This part runs along one side of an unmanned carrier's roof and holds the removable deck panels above it. The roof is 1.5 mm steel sheet, and the deck's sealing face lies 35 mm above it. Five cross members of that height meet its inner side, centred 17.5, 352.5, 1,082.5, 1,537.5 and 1,902.5 mm from its front end; the last one ends flush with its rear end. M8 screws enter from above at 27.5, 167.5, 307.5, 497.5, 637.5, 777.5, 907.5, 1,047.5, 1,127.5, 1,257.5, 1,377.5, 1,477.5, 1,577.5, 1,737.5 and 1,892.5 mm. Their closed threaded inserts need 11 mm holes and reach 24.5 mm down. The part carries up to half of a 4 kN deck load, outdoors in rain and mud. The yearly need is 200.

The height is given, and the inserts need 24.5 mm of depth, so a 35 mm square tube suits both. A folded channel would do, but it would need two bends. Stock tube only has to be sawn, to 1,920 mm.

With a 1.5 mm wall it is strong enough even if the roof gave no support. Half the load, 2 kN along the whole length, bends the longest bay of 730 mm with 69 N m. That is roughly 40 MPa at a screw hole, against 235 MPa for S235.

The fifteen 11 mm holes go through the top wall only, so water can't run through to the roof. They are drilled after welding, through one template for the whole deck, because welding would pull holes made earlier out of line. The threaded inserts are set after powder coating, and the inside is waxed. The ends stay open for this, and are then plugged.

CAD program (CadQuery, mm):

```python
"""Long bearer. It runs aft along +x with its top towards +z, and the origin is the tube's centre, 960 mm behind its front end. CROSS_YS and BEARER_NUT_YS count aft from a point 977.5 mm behind that end."""

import cadquery as cq

RIVET_NUT_HOLE = 11
BEARER, BEARER_WALL = 35, 1.5
CROSS_YS = (-960, -625, 105, 560, 925)
BEARER_FROM, BEARER_TO = CROSS_YS[0] - BEARER / 2, CROSS_YS[-1] + BEARER / 2
DECK_SCREW_YS = [(-950, -810, -670), (-480, -340, -200, -70, 70), (150, 280), (600, 760, 915)]
STRETCHER_Y = 10
TRESTLE_YS = (-555, -10, 490)
LATCH_Y = STRETCHER_Y + TRESTLE_YS[-1]
LATCH_SCREW = (0, -100)
LATCH_SCREW_YS = (LATCH_Y + LATCH_SCREW[1], LATCH_Y)
BEARER_NUT_YS = [y for ys in (*DECK_SCREW_YS, LATCH_SCREW_YS) for y in ys]

BEARER_NUTS = [y - (BEARER_FROM + BEARER_TO) / 2 for y in sorted(BEARER_NUT_YS)]
size = BEARER
wall = BEARER_WALL
length = BEARER_TO - BEARER_FROM
nuts = BEARER_NUTS

bore = cq.Workplane("XY").box(length, size - 2 * wall, size - 2 * wall).edges("|X").fillet(wall)
tube = (
    cq.Workplane("XY")
    .box(length, size, size)
    .edges("|X")
    .fillet(2 * wall)
    .cut(bore)
    .faces(">Z")
    .workplane(origin=(0, 0, 0))
    .pushPoints([(x, 0) for x in nuts])
    .hole(RIVET_NUT_HOLE, 2 * wall)
)

result = tube
```
